Wafers go into our prober through a door in the front right corner of its dark box. We need the door's front and top; a 5 mm side plate will be welded to its right end.

Measure from the middle of the left seam, the middle of the sill seam and the outer front face. The right end is at 209 mm and the roof's outside at 180 mm. The roof's front bend has an 8 mm outer radius, and the door must continue it.

The hinge lies flat on the roof, along a diagonal from 9 mm behind the front at the left seam to 218 mm behind it at the right end. Its 1 mm leaf has four countersunk M3 screws, centred at 70 mm pitch, 9.5 mm from the hinge line. Seams are 0.6 mm.

Shut, the door rests on a light trap 3 mm behind the outer face. It is lifted by hand, with a bow handle of 88.9 mm centres and M4 threads, and folds back 180°. No light may pass; along the hinge line, a rubber strip stuck under the roof laps 6 mm under the door. 100 a year.

Front and top are one sheet with a single bend, so the door has no joint at its most visible edge. It is laser-cut from 5052 aluminium, which takes the 5 mm inside radius and can be welded to the side plate. Its thickness of 3 mm fills the space in front of the light trap, so the door lies flush when it rests there.

The front is 208.7 mm wide and 179.7 mm high. The top is a triangle, cut 0.3 mm short of the hinge line. That cut starts just behind the end of the bend, so the hinge line lies on flat metal all along.

The four hinge holes are countersunk to 4.7 mm, because the screws' heads reach through the 1 mm leaf.

The handle stands upright, 18 mm from the right end. Seen from above, this is 141 mm from the hinge line, close to the furthest corner, where lifting takes the least force.

CAD program (build123d, mm):

```python
"""Door skin. x runs from the dark box's middle, 166 mm left of the left seam's middle; y from the outer front face; z from the box's lower edge, 52 mm below the sill seam's middle."""

import math
from build123d import *

UP = (0, 0, 1)
BACK = (0, 1, 0)
CUT = Mode.SUBTRACT


def grid(xs, ys, zs=(0,)):
    return [(x, y, z) for x in xs for y in ys for z in zs]


def span(size, middle=0):
    return (middle - size / 2, middle + size / 2)


def row(count, pitch, middle=0):
    return [middle + (k - (count - 1) / 2) * pitch for k in range(count)]


CLEAR = {3: 3.4, 4: 4.5, 5: 5.5, 6: 6.6, 8: 9, 10: 11}
SUNK_HEAD = 2.24  # ISO 10642, in diameters
BOX_W, BOX_D, BOX_H, HOOD_T, END_T = 760, 560, 232, 3, 5
HOOD_R = 5
SEAM = 0.6
HOOD_X = BOX_W / 2 - END_T
DOOR_X = 166
DOOR_SILL = 52
BEND_Y = HOOD_R + HOOD_T + 1
DOOR_Y = BEND_Y + HOOD_X - DOOR_X
HINGE_T = 1
HINGE_HOLE_X = 9.5
HINGE_SINK = SUNK_HEAD * 3 - 2 * HINGE_T  # the heads of the door hinge's screws reach through its leaves
DOOR_HINGE_SCREWS = row(4, 70)
DOOR_HINGE = Pos((DOOR_X + HOOD_X) / 2, (BEND_Y + DOOR_Y) / 2, BOX_H) * Rot(0, 0, -45)
HANDLE_PITCH = 88.9
DOOR_HANDLE_AT = (357, 0, 110)


def facing(at, way=UP, x=None):
    """The place at a point whose z axis looks the given way."""
    return Location(Plane(Vector(*at), x_dir=x, z_dir=way))


def bosses(d, points, way, length, mode=Mode.ADD):
    with Locations(*[facing(p, way) for p in points]):
        Cylinder(d / 2, length, align=(Align.CENTER, Align.CENTER, Align.MIN), mode=mode)


def holes(d, points, way, depth):
    bosses(d, points, way, depth, CUT)


def prism(outline, length, plane=Plane.XY, r=0, mode=Mode.ADD):
    with BuildSketch(plane, mode=Mode.PRIVATE) as sketch:
        Polygon(*[p[:2] for p in outline], align=None)
        if r:
            fillet(sketch.vertices(), r)
    extrude(sketch.sketch, length, dir=plane.z_dir, mode=mode)


def folded(line, t, length, plane, r=None):
    """Bent sheet: the metal lies left of the line in the plane, with the inside radius r, and runs along the plane's normal."""
    points, r = [Vector(*p) for p in line], r or t
    ways = [(b - a).normalized() for a, b in zip(points, points[1:])]
    normals = [Vector(-w.Y, w.X) for w in ways]
    other = [p + (m + n) * (t / (1 + m.dot(n))) for p, m, n in zip(points, normals[:1] + normals, normals + normals[-1:])]
    with BuildSketch(plane, mode=Mode.PRIVATE) as section:
        Polygon(*points, *other[::-1], align=None)
        for k in range(1, len(points) - 1):
            left = ways[k - 1].cross(ways[k]).Z > 0
            fillet(section.vertices().sort_by_distance(points[k])[0], r + t * left)
            fillet(section.vertices().sort_by_distance(other[k])[0], r + t * (not left))
    extrude(section.sketch, length, dir=plane.z_dir)


def hood_section(xs, legs=(0, 0)):
    """Front, top and rear of the box as one bent sheet."""
    folded([(BOX_D, legs[1]), (BOX_D, BOX_H), (0, BOX_H), (0, legs[0])], HOOD_T, xs[1] - xs[0], Plane.YZ.offset(xs[0]), HOOD_R)


def door_corner(gap, mode):
    """The room of the corner door, grown by gap."""
    slant = gap * math.tan(math.radians(22.5))
    corner = [(DOOR_X - gap, -5), (BOX_W, -5), (BOX_W, DOOR_Y + gap), (HOOD_X - slant, DOOR_Y + gap), (DOOR_X - gap, BEND_Y + slant)]
    prism(corner, BOX_H, Plane.XY.offset(DOOR_SILL - gap), mode=mode)


def door_hinge_holes(side):
    with Locations(DOOR_HINGE), Locations(*grid([side * HINGE_HOLE_X], DOOR_HINGE_SCREWS)):
        CounterSinkHole(CLEAR[3] / 2, HINGE_SINK / 2, HOOD_T, 90)


with BuildPart() as skin:
    hood_section((DOOR_X, HOOD_X))
    door_corner(-SEAM / 2, Mode.INTERSECT)
    with Locations(DOOR_HANDLE_AT):
        holes(CLEAR[4], grid([0], [0], span(HANDLE_PITCH)), BACK, HOOD_T)
    door_hinge_holes(1)

result = skin.part
```
